If the control fails, the elbow of a robot arm must run into something solid. Two dampers on the lower arm are ready for that; your part on the elbow is what meets them, one at each end of the range.

Datum is a machined face on the elbow's cast aluminium boss, 44 mm across at its face and 40 deep, 130 mm from the joint's axis. The dampers are round, 34 across, and lie at the same radius from 5 to 31 mm above this face. The lower arm's own face passes at 31.

The joint's peak torque is 2.6 kN m, so the push is 20 kN, sideways and from either direction. After a bad crash the part should be quick to renew. It works outdoors. Ten a year.

Hits come from both sides, so a round lug is right whichever way it is turned. It is 27.95 across and 34 long, with a foot 35.95 across, turned from quenched and tempered 42CrMo4.

Six of its 34 mm sit in a socket in the boss, which leaves 28 above the face and 3 mm of air to the lower arm. The socket takes the side force. The foot's 1 mm chamfers, above and below, leave 4 mm of wall for it: 20,000 / (36 x 4) = 139 MPa on the aluminium. One M12 screw down the middle draws the lug in and has to hold it against tilting. When the lug is bent, that screw is all that has to come out.

The screw's head lies in a 20 mm counterbore, 13 deep, so that it can't touch the arm. Below it 21 mm are clamped.

The push acts about 16.5 mm above the face, 330 N m. On the section at the face, with its 13.5 mm hole, that is about 163 MPa.

A plain 28 mm foot is too small for the tilting. About the middle of its socket's wall the push has a lever of 16.5 + 2.75 = 19.25 mm, which makes 385 N m. Against the 40 kN of a tightened M12 screw of grade 8.8, that puts the load 9.6 mm off centre, on some 90 mm² at the foot's edge: about 450 MPa, where the cast aluminium yields at about 200. The lug would tip and spoil its socket.

So the foot is 36 mm across and 6 thick. Its lever is 16.5 + 3 = 19.5 mm, which makes 390 N m and puts the load 9.75 mm off centre, but now on some 290 mm²: about 140 MPa.

The elbow's designer is asked for a socket 36 mm across and 6 deep, in a boss 52 across at its face. The socket's mouth then stays 0.5 mm clear of the reducer's flange, so the foot can't be wider. The cable hole beside the boss cuts into its edge, but leaves the socket 7.5 mm of wall, and 3.5 in the top 2 mm.

The lug's steel yields only at about 750 MPa, so in a worse crash the socket gives long before the lug bends. After every crash, take the lug out and look at its socket, even if the lug is straight.

The model, in build123d:

```python
"""Stop lug. On the elbow, where its screw draws it into a socket; it meets a damper of the lower arm 4 degrees past each end of the elbow's range. z = 0 is its foot, on the socket's floor 6 mm below the boss's face; its free end, toward the lower arm, is at z = -34"""

from build123d import *

LEAD_IN = 0.5
PILOT_PLAY = 0.05
CLEARANCE = {3: 3.4, 4: 4.5, 5: 5.5, 6: 6.6, 8: 9, 10: 11, 12: 13.5, 16: 17.5}
COUNTERBORE = {5: 10.5, 6: 11.5, 8: 14.5, 10: 18, 12: 20}
STOP_D = 28
ELBOW_LUG_LENGTH = 34
ELBOW_LUG_GRIP = 21
ELBOW_LUG_FOOT, ELBOW_LUG_SOCKET = 36, 6  # across, and as thick as the socket is deep: it keeps the lug from tipping


def outline(points, radius=0, plane=Plane.XY):
    """A polygon with rounded corners; a point (x, y, r) has a radius of its own."""
    corners = [(*p, radius)[:3] if isinstance(p, tuple) else (p.X, p.Y, radius) for p in points]
    with BuildSketch(plane) as shape:
        Polygon(*[c[:2] for c in corners], align=None)
        for r in sorted({c[2] for c in corners} - {0}):
            fillet([shape.vertices().sort_by_distance(c[:2])[0] for c in corners if c[2] == r], r)
    face = shape.sketch.face()
    return face if face.normal_at().dot(plane.z_dir) > 0 else -face


def turned(start, outside, inside=(), edge=LEAD_IN, blend=0):
    """Half section of a round piece about Z. Steps are (diameter, to z), or (from diameter, to diameter, to z) for a cone; square outer corners are chamfered, blunt ones blended."""
    def chain(steps):
        points, z = [], start
        for *d, end in steps:
            points += [(d[0] / 2, z), (d[-1] / 2, end)]
            z = end
        return points
    corners = chain(outside) + chain(inside or [(0, outside[-1][-1])])[::-1]
    corners = [Vector(p) for k, p in enumerate(corners) if p != corners[k - 1]]
    points = []
    for before, p, after in zip(corners[-1:] + corners, corners, corners[1:] + corners[:1]):
        a, b = p - before, after - p
        if edge and p.X > 0 and a.normalized().cross(b.normalized()).Z > 0.9 and min(a.length, b.length) > 2.5 * edge:
            points += [p - a.normalized() * edge, p + b.normalized() * edge]
        elif abs(a.normalized().cross(b.normalized()).Z) > 1e-9:
            points.append((p.X, p.Y, blend) if a.normalized().dot(b.normalized()) > 0.8 else p)
    return outline(points, plane=Plane.XZ)


with BuildPart() as part:
    revolve(turned(-ELBOW_LUG_LENGTH, [(STOP_D - PILOT_PLAY, -ELBOW_LUG_SOCKET), (ELBOW_LUG_FOOT - PILOT_PLAY, 0)], [(COUNTERBORE[12], -ELBOW_LUG_GRIP), (CLEARANCE[12], 0)], edge=1), Axis.Z)

result = part.part
```
